Inside a robot's wrist box, a servo motor drives a strain wave reducer. This part carries both and hangs from the roof of the box.

Datum: the wrist's axis on the reducer's seating face. x sideways, y up, z forwards.

- Roof plate: underside at y 53, with holes for M5 screws at x ±46, z −6.
- Reducer, in front: pilot 56 mm across and 2.5 mm long; eight M4 screws on a 75 mm circle, the first at 22.5 degrees.
- Motor, behind: pilot 30 mm; two M4 screws on a 46 mm circle at 45 degrees. Its 25 mm shaft must end 13 mm ahead of datum.
- Two stop pins with M6 threads stand on the front face at (19.6, 44.9) and (28.5, −39.8).
- The box leaves 68 mm to each side and 53 mm below the axis.
- Peak torque 33 N m, also against the stops. The tool in front weighs 5 kg, its centre 100 mm ahead of datum.

Five are built a year.

Shaft length settles the thickness: 25 − 13 = 12 mm between motor and reducer. That also suits the top edge, where an M5 thread in the middle leaves 3.5 mm of metal on each side.

I mill the plate from 6061, 110 mm wide and from y −50 to 53, so it clears the box and presses flat against the roof. The reducer's seat, 56 mm across and 3 mm deep, and the motor's 30 mm bore are on one axis, since the reducer's cam sits directly on the motor's shaft.

The peak torque pulls on the two roof screws, 92 mm apart, with 33 / 0.092 = 360 N. The tool's 49 N hangs 112 mm ahead of the top edge's rear, on which the plate tips; its 5.5 N m pries over half the thickness and adds 5.5 / 0.006 / 2 = 460 N to each. The stop pins are held from behind by M6 screws with sunk heads, which leaves the rear face flat. The motor's two threads lie within the reducer's seat, so its screws must not come through.

CAD program (CadQuery, mm):

```python
"""Wrist gear plate."""

from math import asin, cos, degrees, radians, sin
import cadquery as cq


def both(half, middle=0):
    return (middle - half, middle + half)


def bolt_circle(d, count, start=0):
    return [(d / 2 * cos(radians(start + 360 * k / count)), d / 2 * sin(radians(start + 360 * k / count))) for k in range(count)]


PITCH = {3: 0.5, 4: 0.7, 5: 0.8, 6: 1, 8: 1.25, 12: 1.75, 16: 2}
CLEAR = {3: 3.4, 4: 4.5, 5: 5.5, 6: 6.6, 8: 9, 12: 14, 16: 18}
SINK = {3: 6.5, 4: 8, 5: 9.5, 6: 11, 8: 14}
LEAD_IN = 0.5
WRIST_RANGE = (-10, 190)
WRIST_POSE = -14
TURN_OVERRUN = 3
SMALL_MOTOR_HOLES = bolt_circle(46, 2, 45)
SMALL_PILOT = 30
WRIST_PLATE_T = 12
WRIST_DROP = 65
GEAR_T = 12
GEAR_W = 110
GEAR_EDGE_XS = both(46)
REDUCER_PILOT = 56
REDUCER_HOLES = bolt_circle(75, 8, 22.5)
LUG_ANGLE = 110
LUG_W = 14
STOP_R = 49
STOP_RING_D = 14
STOP_LEAD = TURN_OVERRUN + degrees(asin((LUG_W + STOP_RING_D) / 2 / STOP_R))
WRIST_STOPS = [bolt_circle(2 * STOP_R, 1, WRIST_POSE + LUG_ANGLE + end + lead)[0]
               for end, lead in zip(WRIST_RANGE, both(STOP_LEAD))]


def tapped(face, points, size, depth):
    """Blind threads, with the core hole three pitches deeper."""
    thread = face.pushPoints(points).circle(size / 2).extrude(depth)
    core = face.pushPoints(points).circle((size - PITCH[size]) / 2).extrude(depth + 3 * PITCH[size], combine=False)
    return thread.union(core)


edge = WRIST_DROP - WRIST_PLATE_T
low = -50
corner = 2

# Plate, drawn on its underside
plate = (
    cq.Workplane("XY", origin=(0, 0, -GEAR_T))
    .moveTo(0, (low + edge) / 2)
    .rect(GEAR_W, edge - low)
    .extrude(GEAR_T)
    .edges("|Z")
    .fillet(corner)
)

# Fitted seats with their lead-ins
plate = (
    plate.moveTo(0, 0)
    .circle(SMALL_PILOT / 2)
    .cutBlind(GEAR_T)
    .cut(cq.Workplane("XY").circle(REDUCER_PILOT / 2).extrude(-3))
    .faces("<Z or >Z")
    .edges("%CIRCLE")
    .filter(lambda e: e.radius() > 2 * corner)
    .chamfer(LEAD_IN)
)

# Screw holes, and the counterbored holes of the stops
plate = (
    plate.pushPoints(REDUCER_HOLES + SMALL_MOTOR_HOLES)
    .circle(4 / 2)
    .cutBlind(GEAR_T)
    .pushPoints(WRIST_STOPS)
    .circle(CLEAR[6] / 2)
    .cutBlind(GEAR_T)
    .pushPoints(WRIST_STOPS)
    .circle(SINK[6] / 2)
    .cutBlind(6 + 0.5)
)

# Threads in the edge
edge_face = cq.Workplane("XZ", origin=(0, edge, 0))
plate = plate.cut(tapped(edge_face, [(x, -GEAR_T / 2) for x in GEAR_EDGE_XS], 5, 11.5))

result = plate
```
